Along the top of a rack cable duct, this row of fingers must let 6 mm cords be pushed in by hand, keep them there, give a 24-port panel one opening for every two cords, and hold a cover that snaps on and swings 116 degrees. Taking the rail plane, rack centre and mid-height as datum, it sits on an ABS V-0 shelf 3 to 9 mm in front and 17.7 up, with peg holes 2.2 wide at x = 0 and ±171, 6.5 in front, between end faces at x = ±188.6. Beyond these, 64 to 66.5 in front, a fixed barb on each end post reaches in to x = ±190. The cover turns about an axis 72.5 in front and 18.0 up; at x = ±171 it has two hooks, 7.6 wide and 12.15 apart, for a 4.4 mm bar, and a jaw 6.05 below the axis, and its full-length flange sweeps 3.6 round the axis. A hand pulls with up to 30 N; 60,000 a year, indoors, UL 94 V-0.

Eleven fingers at 34.2 pitch make twelve openings with the ends. ABS V-0 fuses to the shelf with solvent cement and is springy enough for the blades. A two-plate mould opens across them, parted through the bars' axis.

- Blades 15.4 wide thin from 2.5 to 2 mm, and their wings leave 5 mm throats, but 4.4 at the end posts' barbs. A 6 mm cord bends one finger 4.2 mm, at about 0.5% strain; at a barb, which does not give, it bends the end finger 5.6 mm, at about 0.7%. Edges are rounded R0.8 for the cords.
- The first and last fingers carry the bars, each on three prongs 3.2 wide. The gaps of about 9 take the hooks and locate the cover along the rack.
- The prongs are rounded R6 below the axis, so the jaw can ride round them; a small nose on each props the cover open. Three ribs, 2 proud, stop it.
- The other nine tips are channels 6 deep, which clear the flange's sweep.
- Three pegs locate the row while the cement fuses.

The part in CadQuery (millimetres):

```python
"""Upper row."""

import cadquery as cq
from math import cos, radians, sin, tan

PANEL_H = 43.66
FRONT_T = 3
DRAFT, SIDE_DRAFT, SHUT_DRAFT = 0.5, 1, 3
LAND = 0.5
PLAY = 0.2
FINGERS, PITCH, BLADE_W, THROAT = 11, 34.2, 15.4, 5
BLADE_T, ROOT_T, CORD_R = 2, 2.5, 0.8
ROOT_Y, ROOT_R, NECK_Y, WING_Y = -12.5, 5, -59, -63.5
TOP_Z = PANEL_H / 2 - 1.6
PART_Z = TOP_Z - BLADE_T / 2
WING_W = PITCH - THROAT
HINGE_X = PITCH * (FINGERS - 1) / 2
SHOULDER_Y, HEEL_Y = -64.8, -67.2  # the back of each tip, toward the cords
RIDGE_Y, FLOOR_Y, TIP_Y, DIP, DIP_R = -66.5, -68.8, -78, 6, 3.2
TIP_W, LIP_W, LIP_DROP = 27.5, 23, 0.5
BAR_L, BAR_R, PIVOT_Y = 28, 2.2, -72.5
PRONG_T, PRONG_R, GROOVE_D = 3.2, 6, 5.6
STOP_PITCH, STOP_T, STOP_H, STOP_Y, STOP_RAMP = 6.4, 2.2, 2, -55.5, 5.5
NOSE_AT, NOSE_L, NOSE_R = 202, 3.3, 0.8  # each prong's round runs out at this angle into a nose, which props the cover open
PIVOT_Z, PRONG_PITCH = TOP_Z - BAR_R, (TIP_W - PRONG_T) / 2
SHELF_T = 2
PEG_Y, PEG_D = -6.5, 2  # three pegs locate a row
ROW_Y = -FRONT_T - 0.6  # a row's rear edge leaves room for the stub of its gate
COVER_H = 48
MID = COVER_H / 2


def rise(run, angle=DRAFT):
    return run * tan(radians(angle))


def outline(*corners):
    """A polygon; a third number rounds that corner."""
    points = [corner[:2] for corner in corners]
    sketch = cq.Sketch().polygon(points + points[:1])
    for u, v, radius in (corner for corner in corners if len(corner) == 3):
        sketch = sketch.reset().vertices(cq.selectors.NearestToPointSelector((u, v, 0))).fillet(radius)
    return sketch.reset()


def across(section, width, x=0):
    """A section in y and z, extruded to this width, centred on x."""
    return cq.Workplane("YZ", origin=(x - width / 2, 0, 0)).placeSketch(section).extrude(width)


def both_sides(*widths):
    """The corners of a plan that is symmetric about x = 0, from (width, y) or (width, y, radius)."""
    return [(-w / 2, *rest) for w, *rest in widths] + [(w / 2, *rest) for w, *rest in widths[::-1]]


def from_pivot(angle, out, along=0):
    """(y, z) so far out from the upper pivot, and so far on along the tangent; 0 degrees is to the rear, 90 is up."""
    c, s = cos(radians(angle)), sin(radians(angle))
    return PIVOT_Y + out * c - along * s, PIVOT_Z + out * s + along * c


def inner_face(y, up=0):
    """(y, z) on the inner face of the upper row, which thins toward the front, or so far above it."""
    return y, TOP_Z - ROOT_T + (ROOT_T - BLADE_T) * (y + FRONT_T) / (NECK_Y + FRONT_T) + up


def blade():
    """One upper finger from its share of the root strip to its wings; both edges are rounded for the cords."""
    plan = outline(*both_sides((2 * PITCH, 0), (2 * PITCH, ROOT_Y), (BLADE_W, ROOT_Y, ROOT_R), (BLADE_W, NECK_Y), (WING_W, WING_Y), (WING_W, TIP_Y)))
    above = outline(inner_face(PITCH), inner_face(TIP_Y - PITCH), (TIP_Y - PITCH, MID), (PITCH, MID))
    share = outline((ROW_Y, MID), inner_face(ROW_Y, LAND), inner_face(ROW_Y - LAND), (ROW_Y - LAND, 0), (FLOOR_Y, 0), (FLOOR_Y, MID))
    return (
        cq.Workplane("XY")
        .placeSketch(plan)
        .extrude(TOP_Z)
        .intersect(across(above, 3 * PITCH))
        .edges("not |Z")
        .fillet(CORD_R)
        .intersect(across(share, PITCH))
    )


def groove(hinge):
    """The section of the hollow in an upper tip, into which the cover's flange swings."""
    depth, radius, lip_y = (GROOVE_D, LAND, PIVOT_Y + BAR_R) if hinge else (DIP, DIP_R - BLADE_T, TIP_Y + BLADE_T)
    return outline((RIDGE_Y, MID), (RIDGE_Y, TOP_Z), (RIDGE_Y + (FLOOR_Y - RIDGE_Y) * depth / DIP, TOP_Z - depth, radius),
                   (lip_y + rise(depth - BAR_R, SHUT_DRAFT), TOP_Z - depth, radius), (lip_y, PIVOT_Z), (lip_y, MID))


def tip_section(*corners):
    """The section of an upper tip: these corners, from its heel to its front, hang on the blade's shoulder."""
    return outline((FLOOR_Y, PIVOT_Z), (RIDGE_Y, PART_Z), (SHOULDER_Y + CORD_R, PART_Z), inner_face(SHOULDER_Y + CORD_R),
                   (*inner_face(SHOULDER_Y), BLADE_T / 2), *corners)


def plain_finger():
    """An upper finger that ends in a channel; the lip's ramp leads a finger that stands too high in under the cover's flange."""
    bottom, crest = TOP_Z - DIP - BLADE_T, TOP_Z - LIP_DROP
    section = tip_section((HEEL_Y, bottom, DIP_R), (TIP_Y + rise(DIP, SHUT_DRAFT), bottom, DIP_R), (TIP_Y, PIVOT_Z),
                          (TIP_Y + BLADE_T - LAND, crest), (PIVOT_Y, crest))
    return (
        cq.Workplane("XY", origin=(0, 0, TOP_Z))
        .polyline(both_sides((TIP_W, NECK_Y), (TIP_W, RIDGE_Y), (LIP_W, TIP_Y - LAND)))
        .close()
        .extrude(-TOP_Z, taper=SIDE_DRAFT)
        .intersect(across(section, PITCH))
        .union(blade())
        .cut(across(groove(hinge=False), PITCH))
    )


def hinge_finger():
    """An upper finger that ends in a bar on three prongs, with three ribs behind the groove."""
    prong = tip_section((HEEL_Y, PIVOT_Z - PRONG_R, DIP_R), (*from_pivot(270, PRONG_R, -rise(PRONG_R, (270 - NOSE_AT) / 2)), PRONG_R),
                        (*from_pivot(NOSE_AT, PRONG_R, -NOSE_L), NOSE_R), from_pivot(120, BAR_R - PLAY), (PIVOT_Y, PIVOT_Z))
    rib = outline((RIDGE_Y, TOP_Z + STOP_H), (RIDGE_Y, PART_Z), (STOP_Y + STOP_T, PART_Z), (STOP_Y - STOP_RAMP, TOP_Z + STOP_H))
    bar = cq.Workplane("YZ", origin=(-BAR_L / 2, PIVOT_Y, PIVOT_Z)).circle(BAR_R).extrude(BAR_L)
    part = (
        cq.Workplane("XY", origin=(0, PIVOT_Y, TOP_Z))
        .rarray(PRONG_PITCH, 1, 3, 1)
        .rect(PRONG_T, PITCH)
        .extrude(-TOP_Z, taper=SIDE_DRAFT)
        .intersect(across(prong, PITCH))
        .union(blade())
        .cut(across(groove(hinge=True), PITCH))
        .union(bar)
    )
    for x in (-STOP_PITCH, 0, STOP_PITCH):
        part = part.union(across(rib, STOP_T, x))
    return part


plain, hinged = plain_finger(), hinge_finger()
row = hinged.translate((-HINGE_X, 0, 0))
for i in range(1, FINGERS - 1):
    row = row.union(plain.translate((i * PITCH - HINGE_X, 0, 0)))
row = row.union(hinged.translate((HINGE_X, 0, 0)))
pegs = (
    cq.Workplane("XY", origin=(0, PEG_Y, TOP_Z - BLADE_T))
    .rarray(HINGE_X, 1, 3, 1)
    .circle(PEG_D / 2)
    .extrude(-SHELF_T, taper=SHUT_DRAFT)
)

result = row.union(pegs)
```
